A quadcopter's flight camera hangs between two side plates, and this piece holds its right side. It should take up small misfits and soften the shake of rotors that turn at up to 16,000 rpm. Take the camera's pivot as datum, with y aft and z up. The camera's flat side is 9.5 mm from the craft's centre plane; the side plate's inner face is at 14.5 mm, and the plate is 3 mm thick. Its window has corners at (-8.5, -7), (-2, -12), (6.5, -8), (6.5, 9) and (-6, 9), rounded to 2 mm. An M2 × 8 screw with a 3.8 mm head, on a wave washer 5 mm across and 0.5 mm thick, enters the camera's 4.5 mm deep thread at the pivot. It clamps the camera at any tilt from level to 40° up. The camera weighs 8 g. Yearly need: 1,000.

The piece has to grip a window, fill a 5 mm gap and give the screw something soft to clamp. Moulded TPU does all three without extra fasteners.

The plug is 0.2 mm larger than the window on each side, so it holds by its own squeeze, and a 0.4 mm chamfer leads it in. Behind it, a flange 5 mm thick and 1.2 mm larger than the window all round fills the gap between side plate and camera, and stops the plug from passing through.

From outside, an 8 mm recess leaves a 3.5 mm web under the washer. The screw then enters the camera 8 − 0.5 − 3.5 = 4 mm, just short of the bottom of its thread. The recess also sinks the screw head below the outer face and takes out some of the thick section. About 7 mm of solid TPU remains below it, so the mould needs a long cooling time.

The part in CadQuery (millimetres):

```python
"""Right camera insert. The origin is on the camera's pivot, in the face that grips the camera; x is forward, y up and z outward."""

import cadquery as cq

SOFT_GRIP = 0.2  # on each side, where the plug is pressed into the side plate's window
PLATE_T = 3
PLATE_R = 2
SIDE_X = 14.5  # inner faces of the side plates
INSERT_SHAPE = [(-8.5, -7), (-2, -12), (6.5, -8), (6.5, 9), (-6, 9)]  # about the camera's pivot
INSERT_LIP, INSERT_RECESS_D, INSERT_WEB = 1.2, 8, 3.5
CAMERA_W = 19


def make_camera_insert():
    """The left insert, with x aft, y up and z outward; its mirror image is the right one. z = 0 is the face that grips the camera."""
    flange = SIDE_X - CAMERA_W / 2
    # offsetting in by the corner radius and back out rounds the corners
    core = cq.Workplane("XY").polyline(INSERT_SHAPE).close().offset2D(-PLATE_R).val()
    lip = cq.Workplane("XY").add(core).toPending().offset2D(PLATE_R + INSERT_LIP).extrude(flange)
    plug = cq.Workplane("XY").add(core).toPending().offset2D(PLATE_R + SOFT_GRIP).extrude(flange + PLATE_T)
    return (
        lip.union(plug)
        .faces(">Z").edges().chamfer(0.4)
        .faces(">Z").workplane(origin=(0, 0, 0))
        .cboreHole(2 * 1.1, INSERT_RECESS_D, flange + PLATE_T - INSERT_WEB)
    )


result = make_camera_insert().mirror("YZ")
```
